- Floor of a 600 g model aircraft's body, which slides on grass at every landing. A tape cover goes on underneath later and can be peeled back.
- Datum: x from the middle, y aft, z up from the floor's underside.
- The side walls are 5 mm thick. Their inner faces stand at x = ±36 as far as y = 58, then close in to ±19.5 at y = 223.5. Each has notches 24.2 mm long and 5 mm high at y = 85 and y = 150.
- A removable nose begins at y = -4.
- The motor plate lies from y = 223.5 to 226.5, with a notch 20.2 mm wide and 5 mm high at the bottom.
- The wing's underside is at z = 12.
- Two motor screws have their heads at y = 219.7, x about ±6, z about 13, facing forward. A 2.5 mm ball-end driver must reach them from below.
- Quantity: 200 yearly.

The floor closes the body and keeps its walls at the right distance. It is a flat laser-cut piece of 5 mm foam board, the height of the notches it enters.

Four side tabs, 24 mm long, reach the walls' outer faces, and a tongue 20 mm wide passes through the 3 mm motor plate. They square up the walls and the plate before the glue sets, and everything ends flush for the tape.

The screws decide the one opening: a round-ended slot 20 mm wide from y = 170 to y = 206. From the screw heads, sight lines through it slope between about 14° and 28°, so a ball-end driver can work near 20°. Half the width, 10 mm, covers the screws' offset and the driver's radius. Behind the slot, 17.5 mm of board remains to tie the tail together.

CAD program (CadQuery, mm):

```python
"""Belly."""

from math import atan2, cos, degrees, radians, sin, tan
import cadquery as cq

BOARD = 5  # foam core between two kraft papers
TAB_L = 24
BODY_HALF = 41
TAIL_Y = 223.5
TAIL_HALF = 24.5
TAPER_Y = 58
TAPER_R = 60
JOINT_BOTTOM_Y = -4
BELLY_TABS_Y = (85, 150)  # in notches of the sides
DRIVER_SLOT_W = 20  # the tape cover closes it from below
DRIVER_SLOT_Y = (170, 206)
FIREWALL_T = 3
TENON_W = 20  # the belly's tongue in the firewall
TAPER_ANGLE = degrees(atan2(BODY_HALF - TAIL_HALF, TAIL_Y - TAPER_Y))


def body_half(y):
    return BODY_HALF + (TAIL_HALF - BODY_HALF) * (y - TAPER_Y) / (TAIL_Y - TAPER_Y)


def body_plan(inset):
    """The fuselage from above, so far inside its walls' outer face."""
    angle = radians(TAPER_ANGLE)
    front = BODY_HALF - inset
    tail = TAIL_HALF - inset / cos(angle)
    radius = TAPER_R - inset
    center_x = BODY_HALF - TAPER_R
    center_y = TAPER_Y - TAPER_R * tan(angle / 2)
    mid_x, mid_y = center_x + radius * cos(angle / 2), center_y + radius * sin(angle / 2)
    end_x, end_y = center_x + radius * cos(angle), center_y + radius * sin(angle)
    return (
        cq.Workplane("XY")
        .moveTo(front, JOINT_BOTTOM_Y)
        .lineTo(front, center_y)
        .threePointArc((mid_x, mid_y), (end_x, end_y))
        .lineTo(tail, TAIL_Y)
        .lineTo(-tail, TAIL_Y)
        .lineTo(-end_x, end_y)
        .threePointArc((-mid_x, mid_y), (-front, center_y))
        .lineTo(-front, JOINT_BOTTOM_Y)
        .close()
    )


belly = body_plan(BOARD).extrude(BOARD).union(
    cq.Workplane("XY")
    .center(0, TAIL_Y)
    .rect(TENON_W, 2 * FIREWALL_T)
    .extrude(BOARD)
)

for side in (1, -1):
    for y in BELLY_TABS_Y:
        tab = (
            cq.Workplane("XY")
            .center(-side * BOARD, 0)
            .rect(2 * BOARD, TAB_L)
            .extrude(BOARD)
            .rotate((0, 0, 0), (0, 0, 1), side * TAPER_ANGLE)
            .translate((side * body_half(y), y, 0))
        )
        belly = belly.union(tab)

belly = belly.cut(
    cq.Workplane("XY")
    .center(0, sum(DRIVER_SLOT_Y) / 2)
    .slot2D(DRIVER_SLOT_Y[1] - DRIVER_SLOT_Y[0], DRIVER_SLOT_W, 90)
    .extrude(BOARD)
)

result = belly
```
